Eight M10 cap screws, tightened to 40 kN each, clamp a robot's cast aluminium upper arm to its elbow reducer, and something must keep their 16 mm heads from sinking into the casting, which yields at about 200 MPa. From the joint's axis, the screws stand on an 88 mm circle, the first at 22.5°, in 11 mm holes; the seat is a flat ring from 62 to 110 mm diameter, 2 mm deep, reached through a 114 mm opening. The need is 400 a year.

Put straight on the aluminium, a head bears on a ring of 16 over 11 mm, 106 mm², and presses with 377 MPa. That is nearly twice the casting's yield point, so the load has to spread first.

One ring under all eight heads does this better than loose washers: it can't be left out at one screw, and it has more area. At 108 outside and 64 inside it drops into the seat with 1 mm of play all round. Its 5,180 mm² bring the mean pressure to 62 MPa. Close to the heads it is higher, about 150 if the force spreads at 30° through the 4.76 mm thickness.

C45 is harder than mild sheet, so the heads bed into it less. The ring is flat with plain 11 mm holes, so the laser cuts it complete, and it is only deburred and blackened.

The part in FreeCAD (millimetres):

```python
"""Elbow clamp ring."""

import math
import FreeCAD as App
import Part
from FreeCAD import Vector

CLEAR = {3: 3.4, 4: 4.5, 5: 5.5, 6: 6.6, 8: 9, 10: 11, 12: 13.5}
R3 = {"out_pcd": 88, "out_screws": 8, "out_screw": 10}
ELBOW_RING = (108, 64)
THICK_SHEET = 4.76


def ring(pcd, count, start=0):
    turns = [math.radians(start + 360 * k / count) for k in range(count)]
    return [Vector(pcd / 2 * math.cos(t), pcd / 2 * math.sin(t), 0) for t in turns]


def clamp_ring(size, r):
    """Spreads the screws' heads over the casting."""
    sheet = Part.makeCylinder(size[0] / 2, THICK_SHEET)
    holes = [(spot, CLEAR[r["out_screw"]]) for spot in ring(r["out_pcd"], r["out_screws"], 180 / r["out_screws"])]
    holes.append((Vector(0, 0, 0), size[1]))
    return sheet.cut([Part.makeCylinder(d / 2, THICK_SHEET + 2, spot - Vector(0, 0, 1)) for spot, d in holes])


def make_elbow_clamp_ring():
    return clamp_ring(ELBOW_RING, R3)


result = make_elbow_clamp_ring()
Part.show(result)
```
